This part cools a solid state relay and hangs on a level 35 mm rail by a steel clip; air rises along its length. Measured from the middle of its underside, the relay (57.3 x 44.5 mm, two M4 screws 47.6 apart lengthways, reaching 8 mm in) sits flat within 0.1 mm on a face at most 55 mm up; the clip's bridge, 33 wide and 1.2 thick on a 30 wide neck, enters lengthways with its underside 2.2 up, is drawn by a central M4 screw to a face 3.6 up, and needs backing under its edges; the clip's post stops against the lower end face, 37.5 away; and an M4 earth lug screws in from below, more than 27 towards the upper end. It may be 55 wide, must reach 3.4 K/W in still air with 22.5 W and 0.78 K/W at 6 m/s with 75 W, and is needed 50,000 times a year at low cost.

Everything the clip and the air need runs lengthways, so one open extruded section in 6063-T6 does the work, sawn to 75 mm. A 4.5 mm plate spreads the heat into a web 13 mm thick at the top and 9.5 at the foot, with five fins a side. The fins are 1.2 thick at 7.35 pitch, leaving gaps of about 5.3 mm that still air can use. They slope 22°, which makes them 8 % longer in a 52 mm width. With about 0.042 m² of surface I estimate 3.1 K/W in still air and 0.74 at 6 m/s, to be tested. Both meet their needs. The second sets the width: a section 48 mm wide would have about 0.039 m² and come to 0.80, missing 0.78 by 0.02.

The foot's slot is 33.5 wide and 3.6 deep. Its 2 mm lips close to 31.2, passing the neck and backing the bridge with 0.2 mm of play. The web takes all four M4 threads, 10 deep in 12.5 mm holes; the earth thread is 31.5 from the middle. Only the top is skimmed, by 0.4 mm, for flatness.

CAD program (build123d, mm):

```python
"""Heat sink. Origin: middle of the foot's underside."""

from math import cos, radians, tan
from build123d import *

LENGTH, WIDTH, HEIGHT = 75, 52, 50
PLATE_T, EDGE_BREAK = 4.5, 0.2
SKIM = 0.4  # milled off the extrusion to make the relay seat flat
WEB_TOP, WEB_FOOT = 13, 9.5
FOOT_H, FOOT_EDGE_H, FOOT_FLAT_W, FOOT_R = 8.2, 4, 24, 2.5
SLOT_W, SLOT_DEPTH, LIP_GAP, LIP_T = 33.5, 3.6, 31.2, 2
FINS, FIN_PITCH, FIN_SLOPE, FIN_T, LOWEST_TIP_Z = 5, 7.35, 22, 1.2, 11.3
BEAD_D, RIB_D, RIB_PITCH = 1.9, 1.5, 1
ROOT_R, CROTCH_R, EDGE_R = 0.9, 0.3, 0.4
RELAY_PITCH = 47.6  # single-phase solid state relay base, two M4
THREAD_D, THREAD_PITCH, COUNTERSINK_D = 4, 0.7, 4.6
TAP_DRILL_D, DRILL_ANGLE = THREAD_D - THREAD_PITCH, 140
THREAD_DEPTH, DRILL_DEPTH = 10, 12.5
EARTH_Y = 31.5  # M4 in the slot's roof for the earth wire's ring lug


def sink_section():
    """The extruded section: plate, tapered web, slotted foot and ten ribbed fins."""
    underside = HEIGHT - PLATE_T
    tip_x = (WIDTH - BEAD_D) / 2
    fin_l = (tip_x - WEB_FOOT / 3) / cos(radians(FIN_SLOPE))  # ends inside the web, short of the extrusion's top
    tips = [Location((tip_x, LOWEST_TIP_Z + i * FIN_PITCH), 180 - FIN_SLOPE) for i in range(FINS)]
    with BuildSketch() as section:
        Polygon((0, SLOT_DEPTH), (SLOT_W / 2, SLOT_DEPTH), (SLOT_W / 2, LIP_T), (LIP_GAP / 2, LIP_T),
                (LIP_GAP / 2, 0), (WIDTH / 2, 0), (WIDTH / 2, FOOT_EDGE_H), (FOOT_FLAT_W / 2, FOOT_H),
                (WEB_FOOT / 2, FOOT_H), (WEB_TOP / 2, underside), (WIDTH / 2, underside),
                (WIDTH / 2, HEIGHT + SKIM), (0, HEIGHT + SKIM), align=None)
        fillet(section.vertices().filter_by_position(Axis.X, WEB_TOP, WIDTH), EDGE_R)
        fillet(section.vertices().sort_by_distance((WEB_FOOT / 2, FOOT_H))[0], FOOT_R)
        # Fins; the top one springs from the plate
        with Locations(*tips):
            Rectangle(fin_l, FIN_T, align=(Align.MIN, Align.CENTER))
        *roots, crotch = section.vertices(Select.LAST).filter_by_position(Axis.X, 0, tip_x - FIN_T).sort_by(Axis.X)
        fillet(roots, ROOT_R)
        fillet(section.vertices().sort_by_distance(crotch)[0], CROTCH_R)
        fillet(section.vertices().sort_by_distance((WEB_TOP / 2, underside))[0], ROOT_R)
        # Tip beads and ribs
        with Locations(*tips):
            Circle(BEAD_D / 2)
            with Locations(*[(RIB_D + i * RIB_PITCH, 0) for i in range(int((fin_l - RIB_D) / RIB_PITCH))]):
                Circle(RIB_D / 2)
        mirror(about=Plane.YZ)
    return section.sketch


point = TAP_DRILL_D / 2 / tan(radians(DRILL_ANGLE / 2))
seats = [(Plane.XY.offset(HEIGHT), (-RELAY_PITCH / 2, RELAY_PITCH / 2)), (-Plane.XY.offset(SLOT_DEPTH), (0, -EARTH_Y))]
with BuildPart() as sink:
    with BuildSketch(Plane.XZ):
        add(sink_section())
    extrude(amount=LENGTH / 2, both=True)
    # Relay seat
    split(bisect_by=Plane.XY.offset(HEIGHT), keep=Keep.BOTTOM)
    chamfer(sink.faces().sort_by(Axis.Z)[-1].edges(), EDGE_BREAK)
    # Blind M4 holes in the web, for the relay from above, for the clip and the earth lug from below
    for seat, places in seats:
        with Locations(seat), Locations([(0, y) for y in places]):
            CounterSinkHole(THREAD_D / 2, COUNTERSINK_D / 2, THREAD_DEPTH, counter_sink_angle=90)
            Hole(TAP_DRILL_D / 2, DRILL_DEPTH)
            with Locations((0, 0, -DRILL_DEPTH - point / 2)):
                Cone(0, TAP_DRILL_D / 2, point, mode=Mode.SUBTRACT)

result = sink.part
```
